A microswitch tells a steered axle when it is straight, and this piece holds it; ten are needed a year. The datum is an M8 bolt's axis, with x outboard, and the underside of a plastic block, with z up. The block spans x from −8 to 10 and y ±19, and two M3 screws pass through it at (2, ±13.5). The switch's flat back stands at x = 18. Its two M2 holes lie at y = −13.75 and −4.25, at z = 6, and must be adjustable by 0.8 mm up or down. Above z = 9 a round pad reaches out to x = 15, and a wheel hub sweeps past 8 mm below the datum. Only the roller's light spring loads the switch, but its angle must not drift in dry indoor use.

The load is tiny and the position matters, so this is an L of 1 mm stainless sheet, laser cut with one bend. It needs no coating.

The foot lies under the block and is held by the M8 bolt and both M3 screws. One bolt alone would let it swivel, and the switching angle with it. The foot is 38 mm wide, which leaves room for washers on the M3 screws, and its underside stays 7 mm above the hub.

The wall turns up at the outboard end, with its outer face at x = 18 for the switch. Its inner face at x = 17 clears the pad by 2 mm. Two upright slots, 2.2 mm wide with 1.6 mm between end centres, give the 0.8 mm each way. The wall ends at z = 9.5, which leaves 1.6 mm of metal above them. The inside bend radius is 1 mm, so the switch screws' washers can lie flat.

The model, in CadQuery:

```python
"""Switch bracket. z = 0 is the top of its foot, against the block; the M8 bolt goes through the origin."""

import cadquery as cq

deck_t = 12
deck_z = 75
pad_z = deck_z - deck_t
bolt_circle = 60
bolt_hole = 9
m2_hole = 2.2
close_m3_hole = 3.2
flange_t = 3
flange_z = pad_z - flange_t
wheel_d = 66
axle_z = wheel_d / 2
wheel_hub_d = 26
switch_x, switch_y = 48, -9
switch_hole_pitch = 9.5
switch_click, switch_overtravel = 14.5, 0.5  # from the holes to the roller's crown; it bears 1 of overtravel
switch_screw_z = axle_z + wheel_hub_d / 2 + switch_click - switch_overtravel
switch_setting = 0.8  # up or down in the bracket's slots
block_size, block_back = (18, 38, 6), 8  # between flange and bracket
block_screws = ((2, -13.5), (2, 13.5))  # from the M8 bolt
bracket_t, bracket_r, bracket_h, bracket_corner_r = 1, 1, 9.5, 2
bracket_z = flange_z - block_size[2]
bracket_reach = switch_x - bolt_circle / 2

inside = bracket_reach - bracket_t
bracket = (
    cq.Workplane("XZ")
    .polyline([(-block_back, 0), (-block_back, -bracket_t), (bracket_reach, -bracket_t), (bracket_reach, bracket_h), (inside, bracket_h), (inside, 0)])
    .close()
    .extrude(block_size[1] / 2, both=True)
    .edges(cq.selectors.NearestToPointSelector((inside, 0, 0)))
    .fillet(bracket_r)
    .edges(cq.selectors.NearestToPointSelector((bracket_reach, 0, -bracket_t)))
    .fillet(bracket_r + bracket_t)
    .edges("(|Z and <X) or (|X and >Z)")
    .fillet(bracket_corner_r)
)
bracket = (
    bracket.copyWorkplane(cq.Workplane("XY"))
    .pushPoints([(0, 0)])
    .hole(bolt_hole)
    .pushPoints(block_screws)
    .hole(close_m3_hole)
)
slots = (
    cq.Workplane("YZ")
    .pushPoints([(switch_y + side * switch_hole_pitch / 2, switch_screw_z - bracket_z) for side in (-1, 1)])
    .slot2D(2 * switch_setting + m2_hole, m2_hole, 90)
    .extrude(2 * bracket_reach)
)

result = bracket.cut(slots)
```
